The jaw carries a customer's finger on a pneumatic gripper. There is one at each end of the housing, the second turned half round about y; 1,200 a year.

Datum: the middle of the inner face, y the long way, z the short.

- Its own shafts, 9.49 mm, enter 5 mm at (−17, −11) and (17, 11); ends tapped M5. The first is a rack with a flat 4 mm from its axis, facing +z, and must not roll. Bushes in the housing fix both positions.
- The other jaw's shafts pass at (−17, 11) and (17, −11).
- A 5.9 mm rod, tapped M3, enters 5 mm at the centre and pulls with 179 N.
- Finger, on a flat outer face: M5 at y = ±20 and z = ±12.5, 4 mm dowels at y = ±12.
- Sensor target, on top at both ends: M2.5 at y = 12 and 23.5, 7 mm below the finger.

Moment: 5 N m. Room: 52 x 40 x 21 mm. Keep it light.

One drawing for both jaws leaves one piece to program and stock, so the target holes go in both flanks and the piece works either way up. It is milled from 6061-T6, with the shaft and rod seats cut from the inner face in one holding.

Only one shaft may be located tightly, or the jaw would force the pair off the bushes' pitch. The rack gets a D-shaped seat 0.01 mm tight a side, which stops it rolling. The guide shaft gets a slot that points at the rack, with 0.15 mm of float each way. The rod's seat is 6.5 mm, so the rod finds its own place.

The thickness is 16.5 mm: 5 for the seats, 8 under the shafts' screws, whose button heads are 2.75 high, and 3.5 to sink them below the finger. The recesses are flat-bottomed, so the heads don't centre the shafts.

The passing holes are 10.1 mm, 0.3 mm clear all round, with chamfered mouths because the shaft ends leave and re-enter them.

The model, in FreeCAD:

```python
"""Jaw. The inner face lies on z = 0, the finger's face on +z; x here is the brief's y, and y its z. Turned over, the same piece is the other jaw."""

import math
import FreeCAD as App
import Part
from FreeCAD import Vector

DEPTH = 52
HEIGHT = 40
JAW_T = 16.5
SET_BACK = 0.2  # the jaw stands under the housing's mounting faces
EDGE = 0.3  # broken outer edges
LEAD_IN = 0.4  # mouths of bores and seats
HOLE_LEAD_IN = 0.2  # mouths of tapped and dowel holes
JAW_W, JAW_H = DEPTH - 2 * SET_BACK, HEIGHT - 2 * SET_BACK
PITCH = {2.5: 0.45, 3: 0.5, 4: 0.7, 5: 0.8}
CLEARANCE = {3: 3.4, 5: 5.5}
TAP_CLEAR = 2  # pitches of drilled hole under a thread
REAM_STOCK = 0.2  # on the diameter
REAM_CLEAR = 0.6  # drilled hole under a reamed one
DRILL_POINT = 118
SHAFT_NOMINAL, SHAFT_PLAY = 9.525, 0.035  # 3/8 inch; the play is that in a bush as pressed in and sized
SHAFT_D = SHAFT_NOMINAL - SHAFT_PLAY
SHAFT_U, SHAFT_V = 17, 11
SHAFT_SCREW = 5
RACK_SPOT, GUIDE_SPOT = (-SHAFT_U, -SHAFT_V), (SHAFT_U, SHAFT_V)
PASSING_SPOTS = [(-SHAFT_U, SHAFT_V), (SHAFT_U, -SHAFT_V)]  # the other jaw's shafts
ROD_SCREW = 3
SENSOR = 2.5
SENSOR_THREAD_L = 3.5
TARGET_U, TARGET_FROM_FACE = (12, 23.5), 7  # in the jaws
LOCATOR_D = 4
LOCATOR_DEPTH = 6
SEAT_DEPTH = 5  # shafts and rod
ROD_SEAT_D = 6.5  # the rod finds its own place
SEAT_LEAD_IN = 0.5
KEY_FLAT = 4
KEY_GRIP = 0.01  # a side, on round and flat: a light press, so the rack can't roll; its screw draws it in
RACK_SEAT_D, SEAT_FLAT = SHAFT_D - 2 * KEY_GRIP, KEY_FLAT - KEY_GRIP
KEY_RELIEF_D, KEY_RELIEF_U = 3, 2.6  # the seat's flat runs out sideways, so all of the rack's flat bears
KEY_RELIEF_V = SEAT_FLAT - KEY_RELIEF_D / 2
GUIDE_SEAT_W, GUIDE_FLOAT = SHAFT_D + 0.03, 0.3  # a slot toward the rack: the bushes, not the jaw, set the shafts' pitch
GUIDE_SEAT_ANGLE = math.degrees(math.atan2(SHAFT_V, SHAFT_U))
PASSING_D = 10.1
RECESS_D, RECESS_DEPTH = 11, 3.5  # flat-bottomed, so that the shaft screws centre nothing
ROD_SCREW_BORE, ROD_SCREW_SINK = 12, 7
FINGER, FINGER_THREAD_L, FINGER_U, FINGER_V = 5, 12, 20, 12.5
FINGER_SPOTS = [(-FINGER_U, 0), (0, -FINGER_V), (FINGER_U, 0), (0, FINGER_V)]
FINGER_DOWEL_U = 12
FINGER_DOWEL_SPOTS = [(-FINGER_DOWEL_U, 0), (FINGER_DOWEL_U, 0)]
UP, DOWN = Vector(0, 0, 1), Vector(0, 0, -1)


def tap_drill(d):
    return d - PITCH[d]


def point_length(d):
    return d / 2 / math.tan(math.radians(DRILL_POINT / 2))


def bored(d, depth, at, into, lead_in=0):
    """A flat-bottomed hole from a point into the jaw, as a list of solids to cut."""
    tools = [Part.makeCylinder(d / 2, depth, at, into)]
    if lead_in:
        tools.append(Part.makeCone(d / 2 + lead_in, d / 2, lead_in, at, into))
    return tools


def drilled(d, depth, at, into):
    """A blind hole that ends in the drill's point."""
    return bored(d, depth, at, into) + [Part.makeCone(d / 2, 0, point_length(d), at + into * depth, into)]


def tapped(d, length, at, into):
    return (drilled(tap_drill(d), length + TAP_CLEAR * PITCH[d], at, into)
            + bored(d, length, at, into, HOLE_LEAD_IN))


def reamed(d, depth, at, into):
    return (drilled(round(d - REAM_STOCK, 1), depth + REAM_CLEAR, at, into)
            + bored(d, depth, at, into, HOLE_LEAD_IN))


def prism(curves, height):
    """A closed profile on z = 0, extruded upward."""
    return Part.Face(Part.Wire([c.toShape() for c in curves])).extrude(Vector(0, 0, height))


def slot(separation, width, height):
    """A slot along x, centred on the origin; separation is that of its arcs' centres."""
    a, r = separation / 2, width / 2
    return prism([
        Part.LineSegment(Vector(-a, -r, 0), Vector(a, -r, 0)),
        Part.Arc(Vector(a, -r, 0), Vector(a + r, 0, 0), Vector(a, r, 0)),
        Part.LineSegment(Vector(a, r, 0), Vector(-a, r, 0)),
        Part.Arc(Vector(-a, r, 0), Vector(-a - r, 0, 0), Vector(-a, -r, 0)),
    ], height)


jaw = Part.makeBox(JAW_W, JAW_H, JAW_T, Vector(-JAW_W / 2, -JAW_H / 2, 0))
jaw = jaw.makeChamfer(EDGE, [e for e in jaw.Edges if e.BoundBox.ZLength > 1])
jaw = jaw.makeChamfer(EDGE, [e for e in jaw.Edges if e.BoundBox.ZLength < 1])

# Seats of the rack, the guide shaft and the rod
rack_r = RACK_SEAT_D / 2
flat_u = math.sqrt(rack_r ** 2 - SEAT_FLAT ** 2)
rack_seat = prism([
    Part.Arc(Vector(-flat_u, SEAT_FLAT, 0), Vector(0, -rack_r, 0), Vector(flat_u, SEAT_FLAT, 0)),
    Part.LineSegment(Vector(flat_u, SEAT_FLAT, 0), Vector(-flat_u, SEAT_FLAT, 0)),
], SEAT_DEPTH)
rack_seat.translate(Vector(*RACK_SPOT, 0))
guide_seat = slot(GUIDE_FLOAT, GUIDE_SEAT_W, SEAT_DEPTH)
guide_seat.rotate(Vector(0, 0, 0), Vector(0, 0, 1), GUIDE_SEAT_ANGLE)
guide_seat.translate(Vector(*GUIDE_SPOT, 0))
jaw = jaw.cut(rack_seat).cut(guide_seat)

seat_mouths = [
    e for e in jaw.Edges
    if abs(e.CenterOfMass.z) < 1e-4
    and abs(e.CenterOfMass.x) < JAW_W / 2 - 1
    and abs(e.CenterOfMass.y) < JAW_H / 2 - 1
]
jaw = jaw.makeChamfer(SEAT_LEAD_IN, seat_mouths)

key_relief = slot(2 * KEY_RELIEF_U, KEY_RELIEF_D, SEAT_DEPTH)
key_relief.translate(Vector(RACK_SPOT[0], RACK_SPOT[1] + KEY_RELIEF_V, 0))
jaw = jaw.cut(key_relief).removeSplitter()

holes = bored(ROD_SEAT_D, SEAT_DEPTH, Vector(0, 0, 0), UP, LEAD_IN)
for spot in PASSING_SPOTS:
    holes += bored(PASSING_D, JAW_T, Vector(*spot, 0), UP, LEAD_IN)
    holes.append(Part.makeCone(PASSING_D / 2 + LEAD_IN, PASSING_D / 2, LEAD_IN, Vector(*spot, JAW_T), DOWN))
jaw = jaw.cut(holes)

# Screw seats, and the finger's holes
holes = []
for spot in (RACK_SPOT, GUIDE_SPOT):
    holes += bored(RECESS_D, RECESS_DEPTH, Vector(*spot, JAW_T), DOWN, LEAD_IN)
    holes += bored(CLEARANCE[SHAFT_SCREW], JAW_T - SEAT_DEPTH, Vector(*spot, JAW_T), DOWN)
holes += bored(ROD_SCREW_BORE, ROD_SCREW_SINK, Vector(0, 0, JAW_T), DOWN, LEAD_IN)
holes += bored(CLEARANCE[ROD_SCREW], JAW_T, Vector(0, 0, JAW_T), DOWN)
for spot in FINGER_SPOTS:
    holes += tapped(FINGER, FINGER_THREAD_L, Vector(*spot, JAW_T), DOWN)
for spot in FINGER_DOWEL_SPOTS:
    holes += reamed(LOCATOR_D, LOCATOR_DEPTH, Vector(*spot, JAW_T), DOWN)
jaw = jaw.cut(holes)

# Holes for the sensor target, in both flanks so that one piece serves both ends
holes = []
for way in (-1, 1):
    for u in TARGET_U:
        at = Vector(u, way * JAW_H / 2, JAW_T - TARGET_FROM_FACE)
        holes += tapped(SENSOR, SENSOR_THREAD_L, at, Vector(0, -way, 0))
jaw = jaw.cut(holes)

result = jaw.removeSplitter()
Part.show(result)
```
